Sixteen of these bearings let the swing arms and bogies of a tracked robot rock on fixed steel axles, so 400 are needed a year. Each sits in the end of a steel tube of 28 mm outside diameter, in a seat of 21 mm bore and 22 mm depth, and runs on a ground axle of 17 mm. Beyond the tube's end, 3.5 mm away, stands a fixed face at least 22 mm across, against which the arm is pushed sideways in turns. The motion is slow and at most 28 degrees. If one outer wheel takes the whole bump load, a single bearing carries 4,400 N. The space between the two bearings of a tube is filled with grease, while mud and water wait outside.

Slow rocking under shock, in dirt, suits a greased plain bearing better than balls, which would dent in one place. Phosphor bronze runs well on a ground steel axle and tolerates poor greasing.

The sleeve is 20 mm long in the seat, so the pressure is 4,400 / (17 x 20) = 13 MPa, which is modest for bronze. It stops 2 mm short of the seat's floor, so the flange always seats first.

A flange of 28 x 3 mm takes the side thrust against the fixed face and covers the tube's end. It leaves 0.5 mm at each end of the arm, enough to turn freely.

The outside is 21.04 mm, a press fit of 0.04 mm, and the bore is turned to 17.1 mm. Pressing closes the bore by about 0.03 mm, which leaves 0.07 mm of play for a film of grease. Bore and seat are turned in one chucking, so they run true to each other. The flange's face follows in a second.

CAD program (FreeCAD, mm):

```python
"""Arm bush."""

import FreeCAD as App
import Part
from FreeCAD import Vector

AXLE_D = 17
BOSS_D = 28
BUSH_D = 21
BUSH_L = 20
BUSH_FLANGE = 3


def section(*corners):
    """Half section about z from corners (r, z) or (r, z, chamfer)."""
    points = []
    for before, corner, after in zip(corners[-1:] + corners[:-1], corners, corners[1:] + corners[:1]):
        here = Vector(corner[0], 0, corner[1])
        if len(corner) > 2:
            for other in (before, after):
                along = Vector(other[0], 0, other[1]) - here
                along.normalize()
                points.append(here + along * corner[2])
        else:
            points.append(here)
    return Part.Face(Part.makePolygon(points + points[:1]))


def make_arm_bush():
    """Drawn before it is pressed in, 0.04 tight. That closes the bore by about 0.03 and leaves 0.07 of play on the axle."""
    bore, seat = AXLE_D / 2 + 0.05, BUSH_D / 2 + 0.02
    profile = section((bore, -BUSH_L, 0.3), (seat, -BUSH_L, 0.5), (seat, 0), (BOSS_D / 2, 0), (BOSS_D / 2, BUSH_FLANGE, 0.5), (bore, BUSH_FLANGE, 0.5))
    return profile.revolve(Vector(0, 0, 0), Vector(0, 0, 1), 360)


result = make_arm_bush()
Part.show(result)
```
